If its switches fail, a heavy rotating arm must be caught at both ends of its travel by one fixed block on a steel wall, 20 mm thick, with a 190 mm opening round the axis. Centred 174 mm straight below the axis, the drive's gearbox comes through a 92 mm hole in the wall; its 90 mm nose ends 25 mm in front. A dog turns with the arm, 4 mm in front of that wall: 25 mm thick, from radius 98 to 137, and 56° wide. The arm travels 222°: seen from the dog's side of the wall, 105° clockwise and 117° anticlockwise from where the dog stands straight above the axis. The dog should meet a buffer 6° past either end. The buffers are bought: 24 mm diameter, 30 long, M6 stud of 10 mm, to sit at radius 112. At its peak the drive pushes with 1,955 N m and the arm's weight may add 800, together 25 kN there. The rotating gear ends 29 mm in front of the wall. 60 a year.

Travel, overrun and dog use up 222 + 12 + 56 = 290°, so 70° remain between the two contact faces. Each buffer takes 30 mm of that, and the block fills what is left: a ring segment about 75 mm long at its middle, from radius 98 to 126.

I cut it from 25 mm S355 plate, the dog's thickness. The buffers sit at its mid-height and meet the dog 4 mm off its own middle, with nearly their whole face. The rotating gear still passes 4 mm in front.

Both end faces stand square to the blow, each with an M6 thread 15 mm deep for the buffer's stud. The block is welded to the wall, as a screwed one could shift under repeated knocks. Square edges would leave too little room for that weld: a 5 mm fillet lacks 2 mm at the wall's opening and 3 mm at the gearbox's hole, and at the ends the buffers lie 0.5 mm off the wall. So both curved edges on the wall's side have a 6 mm bevel at 45°, which is welded flush. With a throat of 4 mm along 59 and 93 mm, the peak force then gives 25,000 / (4 x 152) = 41 MPa in shear, and about 100 MPa with the block's tilt and twist; such a weld in S355 may carry some 240. It is powder-coated together with the wall.

The model, in OpenSCAD:

```openscad
/* Roll stop. The arm's axis is z, and the dog's middle stands at +y when the arm is at 0. The face at z = 25 lies on the wall; z = 0 faces the gear. */

$fn = 360;
eps = 0.01;

ROLL_RANGE = [-117, 105];
ROLL_OVERRUN = 6;
DOG_IN = 98;
DOG_HALF = 28;
DOG_T = 25;
ROLL_PAD_R = 112;
ROLL_PAD_LONG = 30;
WELD_BEVEL = 6;

low = 90 + ROLL_RANGE[0] - DOG_HALF;
high = 90 + ROLL_RANGE[1] + DOG_HALF;
DOG_REACH = [[low, -1], [high, 1]];  // its leading face at each end of the range

module sector(r0, r1, high, start, arc, bevel) {
    rotate([0, 0, start])
        rotate_extrude(angle = arc)
            polygon([
                [r0, 0],
                [r1, 0],
                [r1, high - bevel],
                [r1 - bevel, high],
                [r0 + bevel, high],
                [r0, high - bevel]
            ]);
}

module at_roll_pad(a, s) {
    rotate([0, 0, a + s * ROLL_OVERRUN])
        translate([ROLL_PAD_R, s * ROLL_PAD_LONG, DOG_T / 2])
            rotate([s * 90, 0, 0])
                children();
}

difference() {
    // welded flush: the wall has no room for fillets
    sector(DOG_IN, 2 * ROLL_PAD_R - DOG_IN, DOG_T, high, 360 + low - high, WELD_BEVEL);

    for (reach = DOG_REACH)
        at_roll_pad(reach[0], reach[1]) {
            translate([-50, -50, 0])
                cube([100, 100, 60]);
            translate([0, 0, -15])
                cylinder(d = 6, h = 15 + eps);
        }
}
```
